The hub carries a moulded-on tyre and bolts to the output flange of a gearbox on a warehouse robot.

Datum is the flange's face, with outboard positive. The flange is 70 mm across, with a 32 mm pilot 8 mm high and six M8 threads, 17 mm deep, on a 52 mm circle. The tyre sits on a 184 mm diameter from −7 to +43 and must be locked against creeping round and against walking sideways. A steel plate stands at −17 and bodywork at +58.

The floor pushes with 1 kN in normal running, and 2.2 kN when the floor is twisted. Torque reaches 110 N m. Wheel and hub should be light, as they ride unsprung. Dry, indoors, 400 a year.

Round, light and fairly large: turned 6061-T6. Pilot bore, flange seat and tyre seat are cut in one chucking, so the tread runs true to the gearbox.

The web is 16 mm thick and sits near the inboard side, 7 mm in from the rim's edge, because that is where the flange's face lies. It stands nearly under the tyre's middle: 2.2 kN at 18 mm from the flange gives only 40 N m. Torque puts 110 / (6 × 0.026) = 705 N on each M8, which the clamped joint carries.

The rim is 10 to 12 mm thick at its edges and thickens toward the web, with sloped inner walls. Three grooves, 5 mm wide and 2.5 mm deep, stop the tyre from walking sideways. A knurl on the lands between them stops it from creeping round. The model leaves the knurl out, so the drawing must call for it: straight, 1 mm pitch.

Six 24 mm holes on a 112 mm circle save about 0.12 kg. They lie between the screws and clear the flange's edge by 9 mm.

The model, in CadQuery:

```python
"""Wheel hub. z points outboard from the rim's inboard edge; the flange's face, the brief's datum, is at z = 7."""

import math
import cadquery as cq

CLEAR = {3: 3.4, 4: 4.5, 5: 5.5, 6: 6.6, 8: 9, 10: 11}
WHEEL_W = 50
HUB_D = 184
WEB, RIM_GROOVE, RIM_GROOVES = (7, 23), (5, 2.5), (10, 25, 40)
WHEEL_PILOT, WHEEL_BOLTS, LIGHT_D, LIGHT_CIRCLE = 32, 52, 24, 112


def polar(r, angle):
    return r * math.cos(math.radians(angle)), r * math.sin(math.radians(angle))


def ring(d, count, start=0, at=(0, 0)):
    return [(at[0] + x, at[1] + y) for x, y in (polar(d / 2, start + k * 360 / count) for k in range(count))]


HUB_INSIDE = [(80, 0), (74, WEB[0]), (WHEEL_PILOT / 2 + 1, WEB[0]), (WHEEL_PILOT / 2, WEB[0] + 1)]  # r, z
HUB_OUTSIDE = [(82, WHEEL_W), (76, WEB[1]), (WHEEL_PILOT / 2, WEB[1])]


def rim_groove(z):
    """They key the tyre sideways; a knurl on the lands between them, not modelled, keys it against creep."""
    width, depth = RIM_GROOVE
    return (
        cq.Workplane("XY", origin=(0, 0, z - width / 2))
        .circle(HUB_D / 2 + 1)
        .circle(HUB_D / 2 - depth)
        .extrude(width)
    )


def hub_blank():
    blank = (
        cq.Workplane("XZ")
        .polyline([(HUB_D / 2, 0), (HUB_D / 2, WHEEL_W), *HUB_OUTSIDE, *HUB_INSIDE[::-1]])
        .close()
        .revolve(360, (0, 0), (0, 1))
    )
    for z in RIM_GROOVES:
        blank = blank.cut(rim_groove(z))
    return blank


hub = hub_blank()
for points, d in ((ring(WHEEL_BOLTS, 6), CLEAR[8]), (ring(LIGHT_CIRCLE, 6, 30), LIGHT_D)):
    hub = hub.cut(cq.Workplane("XY").pushPoints(points).circle(d / 2).extrude(WHEEL_W))

result = hub
```
